This link joins shoulder and elbow of a 20 kg SCARA robot and carries its cables inside. Datum: shoulder axis, height 0 at the shoulder reducer's output face.
- Elbow axis at 350 mm.
- Reducer rings, 142 mm across, twelve M5 on 132 mm: shoulder from below at 0, elbow from above at +127.
- Opposite them, bearings 78 × 10 mm: shoulder +118.5 to +128.5, elbow +34 to +44, each on a 1.5 mm wave washer.
- Neighbours at −9 and +137 (shoulder), +25.5 and +136 (elbow); a post 136 mm from each axis.
- Cable bundle 35 × 22 mm; anchors on two M4, 18 mm inward of each axis and ±22, at +21 and +106.
- Protective earth: one M6 from below, 18 mm beyond the elbow axis, at +104.
- A 4 mm key sets each joint's zero, in a slot in this link's rim round the reducer and one in the neighbour, on the left as seen from shoulder to elbow.
- Stops press the flanks, 55 mm off centre: 16 kN at 155 mm from the shoulder, 14 kN at 163 mm from the elbow.
- Torque 395 and 220 N m; tilt 480 N m.
- Two M8 lifting eyes for 54 kg.
- Dry hall; 600 a year.

The arm is a closed box with a cable way from the top of one end to the bottom of the other. A cutter can't reach that inside through the bearing bores, so it is a cored sand casting in A356, bored and tapped afterwards.

Each hub takes its reducer in a 142 mm seat. Behind it an 18 mm floor closes the hub, which holds the blind M5 threads and keeps grease away from the cables. The bearing seat on the other side narrows to a 73 mm opening, through which bundle and anchor go in.

Between the hubs the arm draws in to a 110 mm waist, which the stops meet. Its side walls are 7 mm at the hubs and swell to 10 mm there, because 14 to 16 kN lands on them. Roof and belly are 9 and 8 mm. The two lifting eyes screw into bosses with raised seats.

The part in CadQuery (millimetres):

```python
"""Inner arm. z counts from the robot's foot, so the brief's height 0 is z = 322; the shoulder axis is at x = 0, the elbow's at x = -350.
stock is the raw casting's allowance, and stays 0 for the finished part."""

import math
import cadquery as cq

INNER = 350
LEAD_IN = 0.5
CORE_R = 4
PITCH = {3: 0.5, 4: 0.7, 5: 0.8, 6: 1, 8: 1.25, 10: 1.5}
TAP_DRILL = {3: 2.5, 4: 3.3, 5: 4.2, 6: 5, 8: 6.8, 10: 8.5}
CENTRE = [(0, 0)]


def ring(circle, count, first=0, x=0):
    """Places on a bolt circle."""
    turns = [math.radians(first + 360 * k / count) for k in range(count)]
    return [(x + circle / 2 * math.cos(t), circle / 2 * math.sin(t)) for t in turns]


def paired(*spots):
    """Each place with its mirror image across y = 0."""
    return [(x, side * y) for x, y in spots for side in ((-1, 1) if y else (1,))]


SPLINE_D = 110
OUTPUT_D = 142
OUTPUT_FACE = 42
OUTPUT_THREAD = 12
DIAPHRAGM_ROOM = 2
OUTPUT_SCREWS = ring(132, 12, 15)
MARK_WIDE, MARK_LONG = 4, 6  # zero marks: a key of 4 slides into the slots of both links when a joint is at 0
SHOULDER_DRIVE_Z, ELBOW_DRIVE_Z = 280, 491
SUPPORT_D = 78
SUPPORT_WIDE = 10
SUPPORT_SHOULDER_D = 73
FORK_GAP, SUPPORT_TOP, WAVE_HIGH = 3, -8.5, 1.5
SUPPORT_SEAT = -SUPPORT_TOP + SUPPORT_WIDE + WAVE_HIGH - FORK_GAP
ARM_LOW, ARM_TOP, ARM_BELLY, ARM_CHAMFER, ARM_WALL = 315, 456, 354, 7, 7
ARM_ELBOW_LOW, ARM_ROOT_LOW, ARM_RISE, ARM_RISE_R = 350.5, 324, (-96, -200), 90
WAIST, SHOULDER_RING_R, ELBOW_RING_R = 55, 81.5, 75
WAIST_WALL = 10  # the side walls swell to this at the waist, which the stops of both joints meet
ARM_ROWS = [(ARM_LOW, 82, 77.5), (380, 81.5, 79), (ARM_TOP - ARM_CHAMFER, 77, 77.5)]  # height, hub radius at shoulder and elbow
SCOOP = [(-322, 322), (-305, 356), (-285, 391), (-262, 404), (-215, 404), (-168, 404), (-128, 384), (-90, 326), (-76, 296)]
SCOOP_LEAN = 0.2
BELLY_BEVEL = [(-318, 76, 355), (-290, 56, 355), (-255, 45, 355), (-215, 41, 354), (-165, 38, 345), (-115, 46, 331), (-90, 58, 326), (-60, 72, 325)]  # where it leaves the belly
EYE_HOLES, EYE_SEAT_D, EYE_SEAT, EYE_THREAD = [(-130, 0), (-210, 0)], 26, 1.5, 16
HUB_FLOOR, ARM_PAD_D, ARM_EARTH, EARTH_BOSS_D, EARTH_BOSS, EARTH_THREAD = 18, 120, [(-INNER - 18, 0)], 16, 5, 12
ARM_ANCHOR_SCREWS = paired((-18, 22))
ARM_BOSS_D = 12
ARM_BOSS = 3
ACCESSORY_THREAD = 8
TRAY_RING_R = 77


def shifted(spots, x, way=1):
    return [(x + way * a, b) for a, b in spots]


def side_profile(points, radius):
    """A side profile (x, z) with rounded corners, on y = 0."""
    face = cq.Face.makeFromWires(cq.Wire.makePolygon([cq.Vector(x, 0, z) for x, z in points], close=True))
    return face.fillet2D(radius, face.Vertices())


def across(points, radius, half=300):
    """A side profile (x, z), drawn through from one side to the other."""
    face = side_profile(points, radius).moved(cq.Location((0, -half, 0)))
    return cq.Solid.extrudeLinear(face, cq.Vector(0, 2 * half, 0))


def boss(d, z0, z1, spots=CENTRE):
    return cq.Workplane("XY", origin=(0, 0, min(z0, z1))).pushPoints(spots).circle(d / 2).extrude(abs(z1 - z0))


def turned(profile, z, spots, down=False):
    """A profile (radius, z), revolved about z at each spot on the height z; its heights count out of the face."""
    way = -1 if down else 1
    tool = (
        cq.Workplane("XZ")
        .polyline([(r, z + way * h) for r, h in profile])
        .close()
        .revolve(360, (0, 0, 0), (0, 1, 0))
        .val()
    )
    return cq.Workplane("XY").pushPoints(spots).eachpoint(lambda loc: tool.moved(loc))


def seat(d, mouth, floor, spots=CENTRE, lead=LEAD_IN):
    """A fitting bore with a lead-in at its mouth."""
    r, deep = d / 2, abs(mouth - floor)
    return turned([(0, 0), (0, -deep), (r, -deep), (r, -lead), (r + lead, 0)], mouth, spots, mouth < floor)


def drill_depth(size, thread):
    return thread + 2.5 * PITCH[size]


def tapped(size, thread, z, spots, down=False):
    """A blind thread with its deeper drilled hole."""
    core, deep = TAP_DRILL[size] / 2, drill_depth(size, thread)
    profile = [(0, 2), (0, -deep - core * math.tan(math.radians(20))), (core, -deep), (core, -thread), (size / 2, -thread), (size / 2, 2)]
    return turned(profile, z, spots, down)


def zero_mark(spot, z0, z1):
    """A slot that runs outward from a spot, toward -y."""
    x, y = spot
    return cq.Workplane("XY", origin=(x, y - 20, min(z0, z1))).slot2D(40 + MARK_WIDE, MARK_WIDE, 90).extrude(abs(z1 - z0))


SHOULDER_MARK, ELBOW_MARK_Y = (0, 0.5 - SHOULDER_RING_R), -TRAY_RING_R
SHOULDER_SEAT, ELBOW_SEAT = SHOULDER_DRIVE_Z + OUTPUT_FACE, ELBOW_DRIVE_Z - OUTPUT_FACE
ELBOW = [(-INNER, 0)]
ARM_EARTH_Z = ELBOW_SEAT - HUB_FLOOR - EARTH_BOSS
ANCHOR_LOW, ANCHOR_HIGH = SHOULDER_SEAT + HUB_FLOOR + ARM_BOSS, ELBOW_SEAT - HUB_FLOOR - ARM_BOSS
ELBOW_ANCHOR_SCREWS = shifted(ARM_ANCHOR_SCREWS, -INNER, -1)
CAST_DRAFT = math.tan(math.radians(1.1))


def waist_arc(shoulder, elbow, waist=WAIST):
    """Where the waist lies, and the radius of the hollow arc that touches both hubs."""
    low, high = 0, INNER
    for _ in range(40):
        x = (low + high) / 2
        near, far = [(run ** 2 + waist ** 2 - r ** 2) / (2 * (r - waist)) for run, r in ((x, shoulder), (INNER - x, elbow))]
        low, high = (x, high) if near < far else (low, x)
    return -x, near


def arm_outline(z, shoulder, elbow, inset=0, waist=WAIST):
    x, radius = waist_arc(shoulder, elbow, waist)
    centre = cq.Vector(x, waist + radius, 0)
    a = centre.normalized() * (shoulder - inset)
    b = cq.Vector(-INNER, 0, 0) + (centre + cq.Vector(INNER, 0, 0)).normalized() * (elbow - inset)
    return (
        cq.Workplane("XY", origin=(0, 0, z))
        .moveTo(a.x, -a.y)
        .threePointArc((shoulder - inset, 0), (a.x, a.y))
        .threePointArc((x, waist - inset), (b.x, b.y))
        .threePointArc((-INNER - elbow + inset, 0), (b.x, -b.y))
        .threePointArc((x, inset - waist), (a.x, -a.y))
        .close()
        .val()
    )


def scoops(body, inset):
    """The leaning facets under the waist, on both sides."""
    middle, radius = waist_arc(*ARM_ROWS[1][1:])
    foot = 300
    edge = [(x, WAIST + (x - middle) ** 2 / (2 * radius) - inset - SCOOP_LEAN * (z - foot)) for x, z in SCOOP]
    for side in (-1, 1):
        outline = (
            cq.Workplane("XY", origin=(0, 0, foot))
            .spline([(x, side * y) for x, y in edge])
            .lineTo(edge[-1][0], side * 120)
            .lineTo(edge[0][0], side * 120)
            .close()
            .val()
        )
        lean = cq.Vector(0, side * SCOOP_LEAN, 1).normalized()
        body = body.cut(cq.Solid.extrudeLinear(outline, [], lean * 125))
    return body


def belly_bevels(body):
    """Along both lower edges of the waist; they run out at the hubs."""
    for side in (-1, 1):
        sections = []
        for x, y, z in BELLY_BEVEL:
            corners = [(side * (y - 4), z - 4), (side * (y + 14), z - 4), (side * (y + 14), z + 14)][::side]
            sections.append(cq.Wire.makePolygon([cq.Vector(x, v, w) for v, w in corners], close=True))
        body = body.cut(cq.Solid.makeLoft(sections))
    return body


def drafted(body, profile, radius):
    """Cuts away what lies under a side profile; the face rises toward both sides, for draft."""
    for side in (-1, 1):
        rise = cq.Vector(0, side, CAST_DRAFT).normalized()
        body = body.cut(cq.Solid.extrudeLinear(side_profile(profile, radius), rise * 100))
    return body


def arm_top():
    return arm_outline(ARM_TOP, *ARM_ROWS[-1][1:], inset=0.7 * ARM_CHAMFER)


def arm_skin(stock=0):
    skin = cq.Workplane(obj=cq.Solid.makeLoft([arm_outline(*row) for row in ARM_ROWS]))
    skin = skin.union(cq.Solid.makeLoft([arm_outline(*ARM_ROWS[-1]), arm_top()], True))
    skin = scoops(skin, 0)
    skin = drafted(skin, [(200, 100), (200, ARM_ROOT_LOW), (ARM_RISE[0], ARM_ROOT_LOW), (ARM_RISE[1], ARM_BELLY), (-550, ARM_BELLY), (-550, 100)], ARM_RISE_R)
    skin = belly_bevels(skin)
    pads = ARM_TOP + EYE_SEAT + stock  # the casting rests on its pads, which are all of this height
    skin = (
        skin.union(boss(2 * SHOULDER_RING_R - 1, ARM_LOW - stock, ARM_ROOT_LOW + 3))
        .union(boss(2 * ELBOW_RING_R, ARM_ELBOW_LOW - stock, ARM_BELLY + 3, ELBOW))
        .union(boss(2 * TRAY_RING_R, ARM_TOP - ARM_CHAMFER - 1, pads if stock else ARM_TOP, ELBOW))
        .union(boss(EYE_SEAT_D, ARM_TOP - 1, pads, EYE_HOLES))
    )
    if stock:
        skin = skin.union(boss(ARM_PAD_D, ARM_TOP - 1, pads))
    return skin


def arm_room(stock=0):
    low, roof, belly = SHOULDER_SEAT + HUB_FLOOR, ARM_TOP - ARM_WALL - 2, ARM_BELLY + ARM_WALL + 1
    under = ELBOW_SEAT - HUB_FLOOR
    room = cq.Workplane(obj=cq.Solid.makeLoft([arm_outline(*row, inset=ARM_WALL, waist=WAIST + ARM_WALL - WAIST_WALL) for row in ARM_ROWS]))
    room = scoops(room, WAIST_WALL)
    room = room.intersect(across([(100, low), (-74, low), (-84, ARM_ROOT_LOW + 9), (ARM_RISE[0], ARM_ROOT_LOW + 9), (ARM_RISE[1], belly), (-450, belly),
                                  (-450, under), (76 - INNER, under), (92 - INNER, roof), (100, roof)], 6))
    room = (
        room.edges()
        .filter(lambda e: e.BoundingBox().zmin > under - 1 and not (e.geomType() == "LINE" and abs(e.Center().y) < 1))
        .fillet(CORE_R)
    )
    return (
        room.cut(boss(SUPPORT_D + 18, ARM_TOP - 22, ARM_TOP))  # bearing bosses
        .cut(boss(SUPPORT_D + 18, ARM_ELBOW_LOW, ARM_ELBOW_LOW + 22, ELBOW))
        .cut(boss(22, ARM_TOP - 26, ARM_TOP, EYE_HOLES))
        .cut(boss(EARTH_BOSS_D, ARM_EARTH_Z - stock, ELBOW_SEAT, ARM_EARTH))
        .cut(boss(ARM_BOSS_D, SHOULDER_SEAT, ANCHOR_LOW + stock, ARM_ANCHOR_SCREWS))
        .cut(boss(ARM_BOSS_D, ANCHOR_HIGH - stock, ELBOW_SEAT, ELBOW_ANCHOR_SCREWS))
        .union(boss(SUPPORT_SHOULDER_D - 2 * stock, ARM_TOP - 30, ARM_TOP + 10))
        .union(boss(SUPPORT_SHOULDER_D - 2 * stock, ARM_ELBOW_LOW - 10, ARM_ELBOW_LOW + 30, ELBOW))
    )


arm = arm_skin().cut(arm_room())
for spot, way, face, floor, back in ((CENTRE, 1, ARM_LOW, SHOULDER_SEAT, ARM_TOP), (ELBOW, -1, ARM_TOP, ELBOW_SEAT, ARM_ELBOW_LOW)):
    arm = (
        arm.cut(seat(OUTPUT_D, face, floor, spot))  # the reducer's output ring is sunk into the hub
        .cut(boss(SPLINE_D, floor, floor + way * DIAPHRAGM_ROOM, spot))
        .cut(tapped(5, OUTPUT_THREAD, floor, shifted(OUTPUT_SCREWS, spot[0][0]), way > 0))
        .cut(seat(SUPPORT_D, back, back - way * SUPPORT_SEAT, spot))
    )
arm = (
    arm.cut(tapped(8, EYE_THREAD, ARM_TOP + EYE_SEAT, EYE_HOLES))
    .cut(tapped(6, EARTH_THREAD, ARM_EARTH_Z, ARM_EARTH, True))
    .cut(tapped(4, ACCESSORY_THREAD, ANCHOR_LOW, ARM_ANCHOR_SCREWS))
    .cut(tapped(4, ACCESSORY_THREAD, ANCHOR_HIGH, ELBOW_ANCHOR_SCREWS, True))
    .cut(zero_mark(SHOULDER_MARK, ARM_LOW, ARM_LOW + MARK_LONG))
    .cut(zero_mark((-INNER, ELBOW_MARK_Y), ARM_TOP, ARM_TOP - MARK_LONG))
)

result = arm
```
